Design the dry box for the board and battery of a pool robot. It hangs in a sloping deck, above a turning paddle. Datum: u across, v up the slope, w square to the deck's face, in mm.

- Deck opening: u ±81, v −37.5 to 38.5. The box's edge rests on the deck at w 0, and a cover closes on it at w 3. The cover's rim dips into the box to w −3, and its switch pocket to w −1.2.
- Twelve M3 screws pass at (0, 47.8), (±28.5, 47.8), (±87, 46.3), (±102, 0), (±111, −46.8), (±36.5, −53), (0, −53), leaning 13.5° up the slope.
- Paddle: radius 35 about v −28, w −61.
- Board: 108 x 51 x 1.6, holes at (±49, −15.5) and (±49, 26.5), underside at w −6.1.
- Battery: two round cells side by side, 67 x 37 x 19 in all, replaceable.
- Four 2.6 mm leads leave on each side, with an eight-way plug.
- Splash and rain, 0 to 54 °C.
- 10,000 a year.

The paddle sets the depth. A well deep enough everywhere for a 19 mm battery under the board would foul the blades, so I set the well's floor 19 mm below the deck's face and sink a battery trough to 29 mm, up the slope from the paddle. Its rounded lower corner passes the blade tips by 3 mm.

The box is injection moulded in ASA with 2.2 mm walls. Posts for the board and the battery clamp are moulded in, with pilots for thread-forming screws, so the battery comes out with a screwdriver.

The 3 mm flange has a gasket groove 2 mm deep. It runs inside the screw line, so water that follows a screw stays outside the seal. At (±102, 0), round screw holes would leave only 0.65 to 0.8 mm of flange between hole and edge, too thin to mould soundly, so these two are slots 4.2 mm wide, open to the edge. Each side wall has one oblong hole, 20.7 x 7 mm, for a seal that takes all four leads: one opening to seal instead of four. The well is 22 mm longer than the board at each end, which leaves room for the plugs. A 3 mm hole in the floor takes a vent.

The part in CadQuery (millimetres):

```python
"""Electronics box."""

import math
import cadquery as cq

COVER_Y, COVER_TILT = -197, 13.5
COVER = [(52, -59.5, 6), (68, -53.5, 6), (121, -53.5, 3), (93, 54, 3)]
GASKET, GASKET_GROOVE = [(103, -40, 8), (83, 40, 8)], 2
SPONGE_W = 3.2
COVER_SCREWS = [(0, -150.5), (0, -248.5)] + [(s * x, y) for x, y in ((28.5, -150.5), (87, -152), (102, -197), (111, -242.5), (36.5, -248.5)) for s in (-1, 1)]
FLANGE_T = 3
WELL, TROUGH, BOX_WALL = (76, 34.5, -19), (34.5, -4.6, 32.6, -29), 2.2
BATTERY_V = 14
CLAMP_U, CLAMP_FOOT = 42.5, -14
BOARD_W = -6.1
BOARD_HOLES = [(u, v) for u in (-49, 49) for v in (-15.5, 26.5)]
SEAL_V = 13
SEAL_W = -11
SEAL_PITCH = 4.5
VENT_HOLE = 3
BOX_VENT = (-62, -15)
SMALL_PILOT = 2.35


def tan(degrees):
    return math.tan(math.radians(degrees))


def outline(half):
    """A closed wire through corners (u, v, radius) and their mirror images."""
    corners = half + [(-u, v, r) for u, v, r in half[::-1]]
    face = cq.Face.makeFromWires(cq.Wire.makePolygon([cq.Vector(u, v, 0) for u, v, _ in corners], close=True))
    for u, v, r in corners:
        corner = min(face.Vertices(), key=lambda p: (p.Center() - cq.Vector(u, v, 0)).Length)
        face = face.fillet2D(r, [corner])
    return cq.Workplane("XY").add(face.outerWire()).toPending()


def posts(points, d, start, end, draft=0):
    """Round bosses or holes that have the diameter d at start, and narrow downward to end."""
    height = start - end
    base, down = cq.Vector(0, 0, start), cq.Vector(0, 0, -1)
    if draft:
        solid = cq.Solid.makeCone(d / 2, d / 2 - tan(draft) * height, height, base, down)
    else:
        solid = cq.Solid.makeCylinder(d / 2, height, base, down)
    return cq.Workplane("XY").pushPoints(points).eachpoint(lambda loc: solid.moved(loc))


def pilots(points, mouth, bottom):
    """The cored holes of small thread-forming screws."""
    return posts(points, SMALL_PILOT, mouth, bottom, 0.6)


def cover_holes(w):
    """Where the screws pass the height w, in the cover's coordinates; the screws stand upright."""
    return [(x, (y - COVER_Y) / math.cos(math.radians(COVER_TILT)) + w * tan(COVER_TILT)) for x, y in COVER_SCREWS]


def tub(u0, u1, v0, v1, radius, top, bottom, floor_radius):
    """A rounded block that narrows downward by 1 degree, with a rounded floor."""
    plan = cq.Sketch().rect(u1 - u0, v1 - v0).vertices().fillet(radius)
    plane = cq.Plane(origin=((u0 + u1) / 2, (v0 + v1) / 2, top), xDir=(1, 0, 0), normal=(0, 0, -1))
    return cq.Workplane(plane).placeSketch(plan).extrude(top - bottom, taper=1).faces("<Z").edges().fillet(floor_radius)


def well(t):
    """The dry well with the battery's trough, grown by t."""
    upper = tub(-WELL[0] - t, WELL[0] + t, -WELL[1] - t, WELL[1] + t, 4 + t, FLANGE_T, WELL[2] - t, 1 + t)
    trough = tub(-TROUGH[0] - t, TROUGH[0] + t, TROUGH[1] - t, TROUGH[2] + t, 2 + t, WELL[2] + 1, TROUGH[3] - t, 1 + t)
    return upper.union(trough)


def gasket_ring(half_width, start, end):
    outer = outline(GASKET).offset2D(half_width).extrude(end - start)
    inner = outline(GASKET).offset2D(-half_width).extrude(end - start)
    return outer.cut(inner).translate((0, 0, start))


def make_electronics_box():
    feet = [(s * CLAMP_U, BATTERY_V) for s in (-1, 1)]

    box = outline(COVER).offset2D(-1.9).extrude(FLANGE_T, taper=3)
    box = box.union(well(BOX_WALL)).union(posts(feet, 6.4, WELL[2], WELL[2] - 9, 1))
    box = box.cut(well(0))
    box = box.cut(gasket_ring(SPONGE_W / 2 + 0.3, FLANGE_T - GASKET_GROOVE, FLANGE_T))

    box = box.union(posts(BOARD_HOLES, 6, BOARD_W, WELL[2] - 0.5, -1))
    box = box.union(posts(feet, 6, CLAMP_FOOT, WELL[2] - 0.5, -1))
    box = box.cut(pilots(BOARD_HOLES, BOARD_W, WELL[2] + 0.5))
    box = box.cut(pilots(feet, CLAMP_FOOT, CLAMP_FOOT - 12))

    # The screws' ways through the flange. The one midway along each side is a slot, open to the edge: a round hole would leave too thin a rim.
    holes = cover_holes(FLANGE_T / 2)
    box = box.cut(posts([at for at in holes if abs(at[1]) > 1], 4.2, FLANGE_T, 0))
    u, v = next(at for at in holes if at[0] > 0 and abs(at[1]) < 1)
    slot = (
        cq.Workplane("XY")
        .box(10.1, 4.2, FLANGE_T, centered=(False, True, False))
        .edges("|Z")
        .fillet(2)
        .translate((u - 2.1, v, 0))
    )
    box = box.cut(slot).cut(slot.mirror("YZ"))

    box = box.cut(posts([BOX_VENT], VENT_HOLE, WELL[2] + 1, WELL[2] - 4))

    # The oblong of a four-way cable seal.
    seal = (
        cq.Workplane("XY")
        .box(8, 2 * (1.5 * SEAL_PITCH + 3.6), 7)
        .edges("|X")
        .fillet(3.4)
        .translate((WELL[0] + 1, SEAL_V, SEAL_W))
    )
    return box.cut(seal).cut(seal.mirror("YZ"))


result = make_electronics_box()
```
